When the owner takes the dirt cartridges out of a pool robot, the way to its impeller lies open. Design a guard that keeps 12 mm fingers and leaves out, and passes 12 m3/h upward with hardly any loss.

It lies on the flat top of the motor unit. Origin: robot's middle, on that top.
- **Motor unit:** top 112 x 270 mm, centred at (0, -7), with a round ear 11 mm across at each screw below, since the screws lie 2.5 mm outside that outline. Posts and fittings rise inside its middle 90 x 248 mm. Screw holes for the guard at (±58.5, 97) and (±58.5, -111). Other screw heads, 7.4 mm across, at (±58.5, 28), (±58.5, -42), (±25, 130.5) and (±25, -144.5).
- **Chassis round it:** 250 x 326 mm inside, roof 8 mm up at the long edges.
- **Four chassis ribs:** 2.8 x 21 mm, come down through this level at (±93.5, ±154).

Always wet; 30,000 a year.

Slots of 6.5 x 14 mm stop a 12 mm finger and still let fine debris through instead of matting on it. There are 220 of them, 200 cm2 in all, so 12 m3/h passes at only 0.17 m/s.

The screen is a polypropylene plate 2 mm thick, 247 x 323 mm. That leaves 1.5 mm a side in the chassis, too little for a finger to get round it. A rim 6 mm high and 2 mm thick stiffens the edge and stays under the roof.

The middle is open, 90 x 248 mm, for the motor unit's posts. The plate overlaps the unit's top by 11 mm all round and is screwed down at four points. Holes of 9 mm clear the other screw heads, so the screen lies flat.

Four notches let the chassis ribs pass, and on each side two rows of slots stop short of them. With every opening vertical, the mould needs no slides.

The part in build123d (millimetres):

```python
"""Filter screen."""

import functools
import math
from build123d import *

DRAFT = 1.0
FINE_DRAFT = 0.6
CLEAR = 4.4
HEAD_ROOM = 9.0
CHASSIS_X = 130
CHASSIS_Y = 168
HOLD_DOWN, HOLD_DOWN_L = (93.5, 154), 21
BOX_X = 46
BOX_L = 250
BOX_Y = -7
BOX_RIM = 131
BOX_WALL = 3.5
BOX_R = 10
LID_Z = BOX_RIM + BOX_WALL
LID_SCREWS = [(x, BOX_Y + y) for x, y in ((58.5, 35), (-58.5, 35), (58.5, -35), (-58.5, -35), (25, 137.5), (-25, 137.5), (25, -137.5), (-25, -137.5))]
SCREEN_SCREWS = [(x, BOX_Y + y) for x in (58.5, -58.5) for y in (104, -104)]
ADD = Mode.ADD
CUT = Mode.SUBTRACT
CENTRE = [(0, 0)]


def tan(degrees):
    return math.tan(math.radians(degrees))


def corners(x, y):
    return [(x, y), (-x, y), (-x, -y), (x, -y)]


def post(d, z0, z1, spots=CENTRE, draft=FINE_DRAFT, mode=ADD, on=Plane.XY):
    """Round bosses or cored holes: d across at z0, narrowing by the draft toward z1."""
    height, way = abs(z1 - z0), on.z_dir * math.copysign(1, z1 - z0)
    bases = [Plane(on.from_local_coords((x, y, z0)), x_dir=on.x_dir, z_dir=way) for x, y in spots]
    tip = d / 2 - height * tan(draft)
    add([Solid.make_cone(d / 2, tip, height, base) if draft else Solid.make_cylinder(d / 2, height, base) for base in bases], mode=mode)


def pad(sketch, z0, z1, draft=DRAFT, mode=ADD, on=Plane.XY):
    """Extrudes a sketch from z0 to z1; it narrows by the draft on the way."""
    way = on.z_dir * math.copysign(1, z1 - z0)
    faces = [on.offset(z0).location * face for face in sketch.faces()]
    faces = [face if face.normal_at().dot(way) > 0 else -face for face in faces]
    add([Solid.extrude_taper(face, way * abs(z1 - z0), draft) if draft else Solid.extrude(face, way * abs(z1 - z0)) for face in faces], mode=mode)


def oblong(x, y, r=0, spots=CENTRE, turn=0):
    with BuildSketch() as sketch:
        RectangleRounded(x, y, r, rotation=turn) if r else Rectangle(x, y, rotation=turn)
    return Sketch([Pos(*spot) * sketch.face() for spot in spots])


SCREEN_T = 2


def box_outline(out=0):
    return oblong(2 * (BOX_X + out), BOX_L + 2 * out, BOX_R + out, [(0, BOX_Y)])


@functools.cache
def make_filter_screen():
    """A coarse guard between the motor unit and the chassis: it keeps leaves and fingers from the impeller when the cartridges are out.
    Drawn at its height in the robot: the motor unit's top, on which it lies, is at z = 134.5 here."""
    x, y = 2 * (CHASSIS_X - 6.5), 2 * (CHASSIS_Y - 6.5)
    holes = [(way * (71 + 9 * i), 16.5 * j) for way in (1, -1) for i in range(6) for j in range(-9, 10) if abs(j) < 9 or i not in (2, 3)]
    with BuildPart() as screen:
        pad(oblong(x, y, 9), LID_Z, LID_Z + 6)
        pad(oblong(x - 4, y - 4, 7), LID_Z + 6, LID_Z + SCREEN_T, mode=CUT)
        pad(oblong(4.6, HOLD_DOWN_L + 2, spots=corners(*HOLD_DOWN)), LID_Z + 6, LID_Z, mode=CUT)
        pad(box_outline(-1), LID_Z, LID_Z + SCREEN_T, 0, CUT)
        post(HEAD_ROOM, LID_Z, LID_Z + SCREEN_T, LID_SCREWS, 0, CUT)
        post(CLEAR + 0.6, LID_Z, LID_Z + SCREEN_T, SCREEN_SCREWS, 0, CUT)
        pad(oblong(6.5, 14, spots=holes), LID_Z, LID_Z + SCREEN_T, 0, CUT)
    return screen.part


result = make_filter_screen()
```
